Four lifting struts raise this piece, and it carries a turntable with a 1,000 kg rack whose centre may lie 130 mm off the middle, so one strut can see 6.5 kN in a stop. From the centre, the struts stand at (±135, ±190) with 36 mm spigots and four M6 threads on 50 mm, and guide posts with 16 mm spigots at (±66, ±190); on top sits a slewing ring, its outer race of 580 mm outside and 532.2 mm inside diameter with 20 M8 screws on 558 mm, while its toothed inner race turns 3 mm above the top face. A reducer hangs below at (-156.5, -113.7), with a 70 mm pilot and M6 threads on 85 mm, and its gear, 105 mm across, sweeps 3 mm above the top face; a camera that looks up through the middle (two M4 at (±122, 0)), a cover (six M4 on 320 mm) and a guard (four M5 on 558 mm) are also screwed to it, an M12 proximity switch stands in it at (0, 195), and a chain tensioner's screw below is reached through it at (100, -88); mass counts, and 300 are needed a year.

A disc of 15 mm 6061-T6 is stiff and about a third of the weight of steel. It is laser-cut to 580 mm with a 220 mm opening for the camera. The ring's screws lie only 46 mm outside the strut centres, so the load bends the plate over a short arm.

The ring's seat, a 531.9 mm spigot 2 mm high, and all pilot bores are milled in one set-up. The spigot holds the ring within 0.15 mm of centre, and the reducer's pilot comes from the same zero, so the gear mesh needs no adjustment.

Screws to struts and reducer are sunk in counterbores 7 mm deep, because the ring's inner race sweeps close above the first and the gear above the second. Two slots of 140 x 64 mm take out 0.65 kg. Smaller threads serve the guard, camera strap and centre cover. Three M12 threads take eye bolts for hoisting.

CAD program (build123d, mm):

```python
"""Carrier."""

from collections import namedtuple
from build123d import *

CENTRE_PCD = 320
Reducer = namedtuple("Reducer", "size length neck pilot pcd screw shaft reach thread")
TURN_GEAR = Reducer(80, 103, 58, 70, 85, 6, 25, 34, 8)
JACK_X, JACK_Y, GUIDE_X = 135, 190, 66
NUT_PCD = 50
STRUT_PILOT = 36
GUIDE_PILOT = 16
IDLER_PIVOT = (100, -88)
CARRIER_T = 15
CARRIER_D = 580
CARRIER_OPENING = 220
RING_PCD = 558
RING_SCREWS = 20
RING_SPIGOT = 531.9
RING_SPIGOT_H = 2
EYE_PCD, EYE_THREAD, IDLER_ACCESS = 270, 12, 20  # three threads for DIN 580 eye bolts, under the centre cover
MODULE = 3
RING_TEETH = 162
PINION_TEETH = 33
PINION_ANGLE = 216
PINION_R = MODULE * (RING_TEETH - PINION_TEETH) / 2
HOME_Y = 195
STRAP_PITCH = 244
CLEAR = {3: 3.4, 4: 4.5, 5: 5.5, 6: 6.6, 8: 9, 12: 12.5, 18: 18.5}
SIDES = (-1, 1)  # the robot's right side, then its left
BELOW = (Align.CENTER, Align.CENTER, Align.MAX)


def circle_of(pcd, count, start=0, z=0):
    return [Rot(0, 0, start + 360 * k / count) * Pos(pcd / 2, 0, z) for k in range(count)]


def pair(pitch, z=0):
    return [Pos(i * pitch / 2, 0, z) for i in SIDES]


def on(frames, places):
    """Each of the places in each of the frames."""
    return [frame * place for frame in frames for place in places]


def raised(places, height):
    return on(places, [Pos(0, 0, height)])


def drill(places, d, depth):
    """Holes in the piece at hand, each down the z axis of its place."""
    with Locations(*places):
        Cylinder(d / 2, depth, align=BELOW, mode=Mode.SUBTRACT)


def outline(*points):
    """A sketch through the corners (x, y) or (x, y, radius)."""
    with BuildSketch() as sketch:
        Polygon(*[p[:2] for p in points], align=None)
        for x, y, radius in (p for p in points if len(p) > 2):
            fillet(sketch.vertices().sort_by_distance((x, y, 0))[0], radius)
    return sketch.sketch


def turned(*points):
    """The half section (radius, z) of a round piece."""
    return Plane.XZ * outline(*points)


JACKS = [(side * JACK_X, end * JACK_Y) for end in SIDES for side in SIDES]
GUIDES = [Pos(side * GUIDE_X, end * JACK_Y) for end in SIDES for side in SIDES]


def angle_holes(reducer):
    return circle_of(reducer.pcd, 4, 45)


NUT_HOLES = circle_of(NUT_PCD, 4, 45)
PINION_AT = Vector(PINION_R, 0).rotate(Axis.Z, PINION_ANGLE)
RING_HOLES = circle_of(RING_PCD, RING_SCREWS, 180 / RING_SCREWS)
SINK, SINK_D = 7, 11  # counterbores in the carrier
GUARD_LUGS = circle_of(RING_PCD, 4)
CARRIER_WINDOWS = [(side * 215, 10) for side in SIDES]

top = CARRIER_T
struts, reducer = [Pos(x, y, top) for x, y in JACKS], [Pos(PINION_AT.X, PINION_AT.Y, top)]
sunk = on(struts, NUT_HOLES) + on(reducer, angle_holes(TURN_GEAR))
seat, spigot = top - RING_SPIGOT_H, RING_SPIGOT / 2
with BuildPart() as carrier:
    revolve(turned((CARRIER_OPENING / 2, 0), (CARRIER_D / 2, 0), (CARRIER_D / 2, seat), (spigot, seat), (spigot, top - 0.5), (spigot - 0.5, top), (CARRIER_OPENING / 2, top)), Axis.Z)
    with BuildSketch():
        with Locations(*CARRIER_WINDOWS):
            SlotOverall(140, 64, rotation=90)
    extrude(amount=top, mode=Mode.SUBTRACT)
    drill(struts, STRUT_PILOT, top)
    drill(raised(GUIDES, top), GUIDE_PILOT, top)
    drill(reducer, TURN_GEAR.pilot, top)
    drill(sunk, CLEAR[6], top)
    drill(sunk, SINK_D, SINK)
    drill(raised(RING_HOLES, top), 8, top)
    drill(raised(GUARD_LUGS, top), 5, top)
    drill(circle_of(EYE_PCD, 3, 30, top), EYE_THREAD, top)
    drill(circle_of(CENTRE_PCD, 6, z=top) + pair(STRAP_PITCH, top), 4, top)
    drill([Pos(0, HOME_Y, top)], CLEAR[12], top)
    drill([Pos(*IDLER_PIVOT, top)], IDLER_ACCESS, top)

result = carrier.part
```
